- The middle of a servo motor's housing: it grips the stator, takes about 90 W of heat from it, and joins two end brackets.
- Datum: the motor's mounting face. The brackets meet the frame at 30 and 73.
- Stator: steel ring 80.10 in diameter, from 25 to 78, which must stop at 78. A tab 3 wide and 0.4 high stands on it at 30°. Its potted winding, 78.0 in diameter, goes on to 88 and must pass the stop.
- Front bracket: spigot 85.46, 4.5 long, with a 1 mm O-ring. Rear bracket: socket 85.50, 6.3 deep, to be sealed by another.
- Fitting the stator swells the ends by an estimated 0.075 at the front and 0.09 at the rear.
- M4 screws at (40.5, 24) and quarter turns reach 10 mm in from the front and 11.5 from the rear.
- Torque 8.92 N m; 90 °C; IP67. 20,000 a year.

The section is the same all along, so I extrude it in 6063, which conducts heat well, and turn only the ends and the bore.

The bore is 80.00 mm, 0.10 under the stator. At 180 °C it opens by 80 × 23e-6 × 160 = 0.29 mm and drops over freely. At 90 °C aluminium has outgrown steel by 0.06 mm, so 0.04 of grip remains. A lip of 78.6 mm bore stops the stator, with an undercut before it so that the sheets seat squarely. A groove 3.6 mm wide takes the tab.

Both ends are turned under size to allow for the swelling. The socket goes from 85.41 to about 85.485 and the spigot from 85.39 to 85.48, which leaves 0.02 to 0.03 mm of sliding play. Four of the eight ribs take the M4 threads, which are 13 mm deep and stay 1.9 mm from the socket's mouth.

CAD program (CadQuery, mm):

```python
"""Frame."""

from math import cos, hypot, radians, sin, tan
import cadquery as cq

FRAME_FROM = 30
FRAME_TO = 73
LEAD_IN = 0.5
FLANGE_DIAGONAL = 120
BODY_R, RIB_IN, RIB_OUT, RIB_BLEND = 44.5, 20, 28, 0.8
GROOVE_W, GROOVE_PITCH = 2, 3.3
TIE_AT = (40.5, 24)
TIE_THREAD = 13
FRAME_PILOT_D = 85.5
PILOT_PLAY = 0.04
SOCKET_UNDER, SPIGOT_UNDER = 0.09, 0.07  # the frame's ends are turned under size, and swell to slide fits when the stator is shrunk in
PILOT_H, SOCKET_DEPTH = 4.5, 5
FRAME_PILOT_H = 6
GLAND_W = 1.5
GLAND_DEPTH = 0.75
GLAND_LAND = 1.5
RAMP_L = 1.2
RAMP_ANGLE = 20
STATOR_STOP_D, UNDERCUT_W, UNDERCUT_DEPTH = 78.6, 1.1, 0.25  # the frame's shoulder for the stator
SHEET, SHEETS, STACK_FROM = 0.5, 106, 25
STATOR_D = 80
TAB_W, TAB_H, TAB_ANGLE, TAB_PLAY = 3, 0.4, 30, 0.3  # keys the yoke to the frame
PITCH = {2.5: 0.45, 3: 0.5, 4: 0.7, 5: 0.8}
TAP_DRILL = {2.5: 2.05, 3: 2.5, 4: 3.3, 5: 4.2}
STACK = SHEET * SHEETS
STACK_TO = STACK_FROM + STACK


def lean(height, angle):
    """How far a drafted wall moves over a height."""
    return height * tan(radians(angle))


def swung(point, angle):
    """A point turned about the shaft."""
    c, s = cos(radians(angle)), sin(radians(angle))
    return point[0] * c - point[1] * s, point[0] * s + point[1] * c


def pattern(point, count, start=0):
    """A point repeated evenly round the shaft."""
    return [swung(point, start + 360 * k / count) for k in range(count)]


def level(z):
    return cq.Workplane("XY", origin=(0, 0, z))


TIES = pattern(TIE_AT, 4)


def turned(points):
    """A round body, from its radius and z."""
    return cq.Workplane("XZ").polyline(points).close().revolve(360, (0, 0, 0), (0, 1, 0))


def drill_depth(thread, depth):
    """A blind tap hole is drilled three pitches deeper than its thread."""
    return depth + 3 * PITCH[thread]


def tapped_hole(thread, depth):
    """A blind threaded hole, from z = 0 down."""
    core, bottom = TAP_DRILL[thread] / 2, -drill_depth(thread, depth)
    return turned([(0, 0), (thread / 2, 0), (thread / 2, -depth), (core, -depth), (core, bottom), (0, bottom - lean(core, 31))])


def pilot(d, face, height=PILOT_H):
    """Radius and z along a spigot, from its tip to the joint face, past the O-ring gland."""
    r = (d - PILOT_PLAY) / 2
    steps = [(r - 0.3, height), (r, height - 0.3), (r, GLAND_LAND + GLAND_W), (d / 2 - GLAND_DEPTH, GLAND_LAND + GLAND_W),
             (d / 2 - GLAND_DEPTH, GLAND_LAND), (r, GLAND_LAND), (r, 0)]
    return [(radius, face + z) for radius, z in steps]


def socket(d, face, depth=SOCKET_DEPTH):
    """Radius and z along the bore that takes a spigot, from the ramp that squeezes its O-ring to the floor."""
    return [(d / 2 + lean(RAMP_L, RAMP_ANGLE), face), (d / 2, face + RAMP_L), (d / 2, face + depth)]


def outside_of(profile):
    """All that lies outside and beyond a turned profile, which runs from its innermost point outward."""
    (r0, z0), (_, z1) = profile[0], profile[-1]
    far = z0 + (z0 - z1)
    return turned([*profile, (FLANGE_DIAGONAL, z1), (FLANGE_DIAGONAL, far), (r0, far)])


def inside_of(profile):
    return turned([(0, profile[0][1]), *profile, (0, profile[-1][1])])


FRAME_END, BORE_FROM = FRAME_TO + FRAME_PILOT_H, FRAME_FROM + SOCKET_DEPTH
FRAME_BORE = [*socket(FRAME_PILOT_D - SOCKET_UNDER, FRAME_FROM), (STATOR_D / 2 + LEAD_IN, BORE_FROM), (STATOR_D / 2, BORE_FROM + LEAD_IN),
              (STATOR_D / 2, STACK_TO), (STATOR_STOP_D / 2, STACK_TO), (STATOR_STOP_D / 2, FRAME_END)]
FRAME_JOINT = [(STATOR_STOP_D / 2 - 1, FRAME_END), *pilot(FRAME_PILOT_D - SPIGOT_UNDER, FRAME_TO, FRAME_PILOT_H)]


def at_rib_root(edge):
    c = edge.Center()
    return abs(hypot(c.x, c.y) - BODY_R) < 0.01 and abs(c.y) > 1


def at_rib_corner(edge):
    c = edge.Center()
    return abs(max(abs(c.x), abs(c.y)) - BODY_R) < 0.01 and abs(c.y) > 1


def frame_body():
    length = FRAME_END - FRAME_FROM
    base = level(FRAME_FROM)
    rib_w, rib_pitch = RIB_OUT - RIB_IN, RIB_IN + RIB_OUT
    body = (
        base.circle(BODY_R).extrude(length)
        .union(base.rarray(1, rib_pitch, 1, 2).rect(2 * BODY_R, rib_w).extrude(length))
        .union(base.rarray(rib_pitch, 1, 2, 1).rect(rib_w, 2 * BODY_R).extrude(length))
    )
    body = body.edges("|Z").filter(at_rib_root).fillet(RIB_BLEND)
    body = body.edges("|Z").filter(at_rib_corner).fillet(0.4)
    grooves = [
        point
        for rib in (-rib_pitch / 2, rib_pitch / 2)
        for side in (-GROOVE_PITCH / 2, GROOVE_PITCH / 2)
        for point in pattern((BODY_R, rib + side), 4)
    ]
    body = body.cut(base.pushPoints(grooves).circle(GROOVE_W / 2).extrude(length))
    tab_way = (  # way for the yoke's tab
        base.transformed(rotate=(0, 0, TAB_ANGLE))
        .center(STATOR_D / 2 - 1, 0)
        .rect(2 * (1 + TAB_H + 1.5 * TAB_PLAY), TAB_W + 2 * TAB_PLAY)
        .extrude(length)
        .edges("|Z")
        .fillet(0.4)
    )
    return body.cut(tab_way)


part = frame_body().cut(outside_of(FRAME_JOINT)).cut(inside_of(FRAME_BORE))

# undercut at the stator's shoulder
part = part.cut(level(STACK_TO - UNDERCUT_W).circle(STATOR_D / 2 + UNDERCUT_DEPTH).extrude(UNDERCUT_W))

tie_hole = tapped_hole(4, TIE_THREAD)
tie_hole_over = tie_hole.rotate((0, 0, 0), (1, 0, 0), 180)
for x, y in TIES:
    part = part.cut(tie_hole.translate((x, y, FRAME_TO)))
    part = part.cut(tie_hole_over.translate((x, y, FRAME_FROM)))

result = part
```
